Water from a cross thruster must pass from its tunnel to an opening in an underwater vehicle's port cover. This part bridges the gap and stops the tunnel sliding out under 75 N of thrust.

Datum: the tunnel's axis at the side plate's outer face. The tunnel is 124 mm inside, 130 outside, and ends 0.3 mm inside that face. The plate has four M5 threads on a level 108 mm square.

The cover's opening is 124 mm. In cross-section its inside is an arc of 142 mm radius about a point 29 mm outboard and 47 mm below the axis, nearly upright below that. This section runs straight until 58 mm ahead of the axis; from there aft it swings round an upright line 93 mm inboard of the plate.

The cover lifts off sideways, and a 120 mm propeller must come out through the part. Sea water to 150 m, ten a year.

The outer end has to follow a surface curved two ways. At ten a year a mould would never pay, so I print it in tough resin, solid, because a hollow wall could fill with water at depth.

The passage is a straight 124 mm bore, flush with tunnel and opening, which lets the propeller through with 2 mm all round. The wall is 3 mm; water stands on both sides, so it carries no depth pressure. The outer end is cut to the cover's inside shape with 0.6 mm of air, so the cover drops on without rubbing.

At the plate a flange 132 mm square and 6 mm thick carries four 5.5 mm holes. They lie 76 mm from the axis, far enough out for washers to clear the tube. The flange's inner edge covers the tunnel's 3 mm wall and holds it in place; 75 N is under 20 N a screw.

The part in build123d (millimetres):

```python
"""Port aft mouth."""

import functools
import math
from build123d import *

X, Y, Z = Vector(1, 0, 0), Vector(0, 1, 0), Vector(0, 0, 1)
SIDES = (1, -1)  # port, starboard
CLEAR = {2: 2.4, 3: 3.4, 4: 4.5, 5: 5.5, 6: 6.6, 8: 9, 12: 13}  # ISO 273 medium, but fine for M12


def sin(angle):
    return math.sin(math.radians(angle))


def cos(angle):
    return math.cos(math.radians(angle))


def tan(angle):
    return math.tan(math.radians(angle))


def seat(at, z, x=None):
    return Location(Plane(origin=at, z_dir=z, x_dir=x))


def corners(x, y):
    return [(x, y), (-x, y), (-x, -y), (x, -y)]


def outline(points, plane=Plane.XY):
    """A sketch through (x, y) or (x, y, corner radius)."""
    with BuildSketch() as sketch:
        with BuildLine():
            Polyline([p[:2] for p in points], close=True)
        make_face()
        for p in points:
            if len(p) > 2:
                fillet(sketch.vertices().sort_by_distance((*p[:2], 0))[0], p[2])
    face = sketch.face()
    return plane * (face if face.normal_at().Z > 0 else -face)


SEAM_Z = 295
BOW_Y, STERN_Y = 230, 540  # centres of the two round ends
HULL_R, HULL_H, SHOULDER_R = 267, 177, 145
BROW = 95
WALL, DRAFT = 3, 3
DECK_T = 20
FLANGE_R = 292
FLANGE_H = DECK_T / 2 + WALL
EDGE_R = 7
ROOT_R = 5
UPPER = Pos(0, 0, SEAM_Z)
PLATE_X, PLATE_T = 87, 6
PLATE_OUT = PLATE_X + PLATE_T
TUNNEL_D, TUNNEL_WALL, TUNNEL_Z = 124, 3, 374
TUNNEL_OUT = TUNNEL_D / 2 + TUNNEL_WALL
AFT_Y = 598
MOUTH_FLANGE, MOUTH_BOLT = 6, 54


def stadium(h, r, bow):
    with BuildSketch() as sketch:
        with Locations((0, (bow + STERN_Y) / 2)):
            SlotCenterToCenter(STERN_Y - bow, 2 * r, rotation=90)
    return Plane.XY.offset(h) * sketch.face()


def waterlines(inset, droop):
    """Height, half width and bow centre of the hull's level sections, `inset` under the skin."""
    lines = []
    for k in range(13):
        t = DRAFT + (90 - DRAFT) * k / 12
        slope = math.degrees(math.atan2(SHOULDER_R * cos(t), (SHOULDER_R + droop) * sin(t)))
        flatter = inset * (1 - sin(t + slope)) / sin(slope) if 0 < k < 12 else 0
        lines.append((HULL_H - SHOULDER_R + (SHOULDER_R - inset) * sin(t), HULL_R - SHOULDER_R + (SHOULDER_R - inset) * cos(t),
                      BOW_Y + droop * (cos(DRAFT) - cos(t)) + flatter))
    return lines


@functools.cache
def hull(inset, foot, droop):
    """Half of the hull as a solid, from the skirt's foot up: its skin, or the room `inset` under it."""
    lines = waterlines(inset, droop)
    h, r, _ = lines[0]
    flange = FLANGE_H - inset
    half = [(0, foot), (FLANGE_R - inset + (flange - foot) * tan(DRAFT), foot), (FLANGE_R - inset, flange, EDGE_R - inset),
            (r + (h - flange) * tan(DRAFT), flange, ROOT_R + inset), (r, h), (0, h)]
    with BuildPart() as part:
        loft([stadium(*line) for line in lines])
        for s, y in zip(SIDES, (STERN_Y, BOW_Y)):
            section = outline([(s * p[0], *p[1:]) for p in half], Plane.XZ.offset(-y))
            revolve(section, Axis((0, y, 0), Z), 180)
            extrude(section, STERN_Y - BOW_Y, dir=-s * Y)
    return part.part


def opening(flare, grow=0):
    with BuildSketch() as sketch:
        if flare:
            SlotCenterToCenter(flare, TUNNEL_D + 2 * grow)
        else:
            Circle(TUNNEL_D / 2 + grow)
    return sketch.face()


def mouth_place(s, y):
    return seat((s * PLATE_OUT, y, TUNNEL_Z), s * X, s * Y)


s = 1
y = AFT_Y
flare = 0

place, length = mouth_place(s, y), HULL_R - PLATE_OUT
with BuildPart() as part:
    for grow, mode in ((TUNNEL_WALL, Mode.ADD), (0, Mode.SUBTRACT)):
        if flare:
            loft([opening(1, grow), Pos(0, 0, length) * opening(flare, grow)], ruled=True, mode=mode)
        else:
            extrude(opening(0, grow), length, mode=mode)
    add(place.inverse() * UPPER * hull(WALL + 0.6, -1, BROW), mode=Mode.INTERSECT)
    with BuildSketch():
        RectangleRounded(2 * TUNNEL_OUT + 2, 2 * TUNNEL_OUT + 2, 10)
        Circle(TUNNEL_D / 2, mode=Mode.SUBTRACT)
        with Locations(*corners(MOUTH_BOLT, MOUTH_BOLT)):
            Circle(CLEAR[5] / 2, mode=Mode.SUBTRACT)
    extrude(amount=MOUTH_FLANGE)

result = part.part
```
